Where the supply enters a small motor, each of its two wires has to be joined to a choke and to a shared capacitor. This part is the meeting point, and stands upright in the plastic cap. Heights are from the floor of its slot.

- Slot: 1 x 3.6 mm, 5 mm deep, in glass-filled polyamide, open at the top.
- Capacitor lead: 0.5 mm, lying across the slot's mouth against the part's face.
- Supply wire: 0.75 mm² of copper strands, about 1 mm thick, arriving square to the face at 7 mm.
- Choke lead: 0.7 mm, stiff, laid in from above at 9 mm. It crosses the part at a slant, about 36° from square to the face.
- Free height: 13 mm.
- Current: about 3 A running, 14 A for seconds at a stall.
- The wires must stay put by themselves until they are joined for good, all in one go.
- 400,000 a year.

One soldering should make all three joints, so each wire needs a place that holds it first. The supply wire hooks through an eye of 1.4 mm at a height of 7 mm. The choke's lead drops into a fork 1.6 mm wide, whose bottom is at 9 mm. It needs that width: at its slant, the 0.7 mm lead takes up 1.59 mm across 1 mm of brass. The capacitor's lead lies against the flat face below. If it ended there, nothing would hold it, and it could slip away before it is soldered, so it is folded tightly round behind the part. For this I ask the capacitor's designer for a lead that reaches 3 mm past the part's edge: about 1.8 mm goes round the 1 mm of brass, and 1.2 mm lies behind it. The current crosses only 1.3 mm of metal, from eye to fork.

Brass C260 conducts well, takes solder and is stiff enough at 1 mm to stand up by itself. I stamp it flat, with no bends, and tin it afterwards, so that the cut edges solder too.

It is 3.6 mm wide and 11.5 mm high, inside the 13 mm. Two pairs of barbs stand out by 0.2 mm on each side. They slope toward the foot, so they slide into the slot and bite into its ends when something pulls. Chamfers of 0.5 mm at the foot lead it in.

The part in OpenSCAD (millimetres):

```openscad
// Terminal. The supply wire is hooked through its eye before it is soldered.
// The capacitor's lead is folded round it, just above the slot.
//
// Drawn lying flat: Y = 0 is its foot, on the slot's floor, and Y runs up.
// TAG_Z, FORK_Z and LEAD_Z are heights in the cap, where that floor is at 8.

$fn = 96;

TAG_Z = 8;
TAG_W = 3.6;
TAG_L = 11.5;
TAG_T = 1;
FORK_W = 1.6;
FORK_Z = 17;
// on the terminals
BARB = 0.2;
BARB_L = 1.2;
EYE_D = 1.4;
LEAD_Z = 15;
FOOT_CHAMFER = 0.5;

// A fork for the choke's lead, and four barbs that bite into the ends of the slot.
module terminal_blank() {
    difference() {
        union() {
            polygon([
                [-TAG_W / 2 + FOOT_CHAMFER, 0],
                [TAG_W / 2 - FOOT_CHAMFER, 0],
                [TAG_W / 2, FOOT_CHAMFER],
                [TAG_W / 2, TAG_L],
                [-TAG_W / 2, TAG_L],
                [-TAG_W / 2, FOOT_CHAMFER]
            ]);
            for (y = [2, 2 + 1.5 * BARB_L])
                translate([0, y])
                    polygon([
                        [TAG_W / 2, -BARB_L],
                        [TAG_W / 2 + BARB, 0],
                        [-TAG_W / 2 - BARB, 0],
                        [-TAG_W / 2, -BARB_L]
                    ]);
        }
        translate([-FORK_W / 2, FORK_Z - TAG_Z])
            square([FORK_W, TAG_L]);
    }
}

linear_extrude(TAG_T)
    difference() {
        terminal_blank();
        translate([0, LEAD_Z - TAG_Z])
            circle(d = EYE_D);
    }
```
